Inside a steel chassis, this part holds a tape module 146 mm wide whose underside must stay 9.35 mm above the chassis floor, and lets a technician take both out together. With x from the module's middle, y from the enclosure's front and z from the floor, the module has M3 threads in both sides at y = 51.9 and 131.1, z = 19.35, and ends at y = 212.5; the floor has M3 threads at x = ±60, y = 223, and two tabs 20 mm wide at x = ±50, which leave a 1.1 mm gap over the floor and reach back to y = 46.6. Beside the module there is 4 mm of room on the right and 7 mm on the left; allow 40 N in any direction when the drive is carried, and plan for 20,000 a year.

A plain U of 1 mm galvanised steel does this job, pierced and folded in a progressive die. The sheet slides under the floor tabs with 0.1 mm of play, so the front edge needs no screws. Two screws at the rear, behind the module where a driver reaches them from above, fix the rest.

The walls stand 146 mm apart inside, against the module's sides. On the right, 1 mm of steel and a 2.4 mm screw head use 3.4 of the 4 mm there, so there is no room for a screwed flange turned outwards.

The module hangs by its four side screws in 3.4 mm holes, and the walls end 8 mm above them. The cradle runs from y = 42 to 230: 4.6 mm of it lies under the tabs, and 7 mm remains behind the rear screws.

The part in CadQuery (millimetres):

```python
"""Cradle. x and y are the brief's; the chassis floor lies at z = -30, not at 0."""

import cadquery as cq

BAY_X = 25
STEEL = 1
CHASSIS_Z = -31
FLOOR = CHASSIS_Z + STEEL
CRADLE_FRONT, CRADLE_REAR = 42, 230
CRADLE_SCREWS = [(BAY_X + x, 223) for x in (-60, 60)]
MODULE_W = 146
MODULE_H = 41.3
MODULE_Y = 4.5
SIDE_YS, SIDE_Z = (47.4, 126.6), 10                         # SFF-8551 side holes, M3


def trough(width, z, r):
    """A block from z up, as long as the cradle, with its long bottom edges rounded."""
    return (
        cq.Workplane("XY", origin=(0, CRADLE_FRONT, z))
        .box(width, CRADLE_REAR - CRADLE_FRONT, hole_z + 8 - FLOOR, centered=(True, False, False))
        .edges("|Y and <Z")
        .fillet(r)
    )


half, hole_z = MODULE_W / 2 + STEEL, SIDE_Z - MODULE_H / 2

side_holes = (
    cq.Workplane("YZ")
    .pushPoints([(MODULE_Y + y, hole_z) for y in SIDE_YS])
    .circle(3.4 / 2)
    .extrude(half, both=True)
)
floor_holes = (
    cq.Workplane("XY", origin=(0, 0, FLOOR))
    .pushPoints([(x - BAY_X, y) for x, y in CRADLE_SCREWS])
    .circle(3.4 / 2)
    .extrude(STEEL)
)

cradle = (
    trough(2 * half, FLOOR, 2 * STEEL)
    .cut(trough(MODULE_W, FLOOR + STEEL, STEEL))
    .cut(side_holes)
    .cut(floor_holes)
)

result = cradle
```
